Datum: the worm's axis, with z = 0 level with the wheels' axes.

- Job: drive both fingers of a gripper at once, and hold them shut when the motor has no current.
- Two bronze wheel sectors, one on each side: 49 teeth to the full circle, module 1, 10 mm wide, axes 30.5 mm from the worm's.
- Ball bearings, 8 mm bore: z = −24 to −19, and z = 15 to 20. A 1 mm spacer and an 8 mm thrust bearing follow, up to z = 26.
- Motor: a slot 4.1 mm wide and 8.6 mm long, from z = −30.5 to −25.5. It gives up to 1.5 N m.
- Load at full grip: 555 N from each sector, both toward +z.
- It runs in grease at up to 650 rpm.
- 4,000 a year.

Holding without current means the sectors must not be able to turn the worm. The wheels' pitch radius is 24.5 mm, which leaves 6 mm for the worm's. One start of module 1 on that radius climbs at 4.8°, and it locks as long as friction stays above 0.08. Two starts would double the angle and let go.

The sectors push sideways against each other, so the shaft sees mainly thrust: 1,110 N. Plain necks of 9.3 mm form a shoulder at each ball bearing. The upper one passes the thrust through the bearing's inner ring and the spacer into the thrust bearing.

The thread is 14 mm across and about 20 mm long. A tang 4 mm thick and 5 mm long enters the motor's slot; at 1.5 N m it bears about 48 MPa in torsion.

It is turned and threaded from pre-hardened 42CrMo4. The thread is then induction hardened and polished, so that it spares the bronze, and the journals are ground to 8.01 mm for a press fit.

The model, in CadQuery:

```python
"""Worm. Here the wheels' axes lie at z = 68: take 68 off each height to get the brief's z."""

import math
import cadquery as cq

cos = lambda degrees: math.cos(math.radians(degrees))
tan = lambda degrees: math.tan(math.radians(degrees))
EDGE_BREAK = 0.3
WORM_FIT = 0.01
LOWER_BEARING = 44
UPPER_BEARING = 83
THRUST_BEARING = 89
KNUCKLE_PIVOT = (30.5, 68)
MODULE = 1
SECTOR_TEETH = 49
WORM_R, WORM_FROM, WORM_TO = KNUCKLE_PIVOT[0] - MODULE * SECTOR_TEETH / 2, 58, 78
WORM_JOURNAL_R = 4
WORM_BEARING = 5
WORM_TANG = 4
WORM_TANG_LENGTH = 5
WORM_END_GAP = 0.4

SECTOR_HELIX = math.degrees(math.asin(MODULE / (2 * WORM_R)))
WORM_LEAD = math.pi * MODULE / cos(SECTOR_HELIX)
WORM_ROOT_R, WORM_TIP_R = WORM_R - 1.25 * MODULE, WORM_R + MODULE
worm_gap = lambda r: WORM_LEAD / 2 + 2 * (r - WORM_R) * tan(20)


def worm_profile():
    """Half the section of the turned piece, through corners (r, z)."""
    neck, foot, top, low = WORM_ROOT_R - 0.1, LOWER_BEARING - 6, THRUST_BEARING + WORM_BEARING - WORM_END_GAP, LOWER_BEARING + WORM_BEARING
    journal = WORM_JOURNAL_R + WORM_FIT / 2
    return [(0, foot), (journal - EDGE_BREAK, foot), (journal, foot + EDGE_BREAK), (journal, low), (neck, low),
            (neck, WORM_FROM - 1), (WORM_TIP_R, WORM_FROM + 1), (WORM_TIP_R, WORM_TO - 1), (neck, WORM_TO + 1),
            (neck, UPPER_BEARING), (journal, UPPER_BEARING), (journal, top - EDGE_BREAK), (journal - EDGE_BREAK, top), (0, top)]


middle, foot = KNUCKLE_PIVOT[1], LOWER_BEARING - 6
gap = [(r, middle + way * worm_gap(r) / 2) for r, way in ((WORM_ROOT_R, -1), (WORM_TIP_R + 0.2, -1), (WORM_TIP_R + 0.2, 1), (WORM_ROOT_R, 1))]
helix = cq.Wire.makeHelix(WORM_LEAD, WORM_LEAD, WORM_R, center=cq.Vector(0, 0, middle))
one_turn = cq.Workplane("XZ").polyline(gap).close().sweep(helix, isFrenet=True)

worm = cq.Workplane("YZ").polyline(worm_profile()).close().revolve(360, (0, 0), (0, 1))
for k in range(-4, 4):
    worm = worm.cut(one_turn.translate((0, 0, k * WORM_LEAD)))

# the tang that the gear motor turns
tang = cq.Workplane("XY", origin=(0, 0, foot)).rect(3 * WORM_TIP_R, WORM_TANG).extrude(WORM_TANG_LENGTH)
around_tang = cq.Workplane("XY", origin=(0, 0, foot)).circle(WORM_TIP_R).extrude(WORM_TANG_LENGTH).cut(tang)
worm = worm.cut(around_tang)

result = worm
```
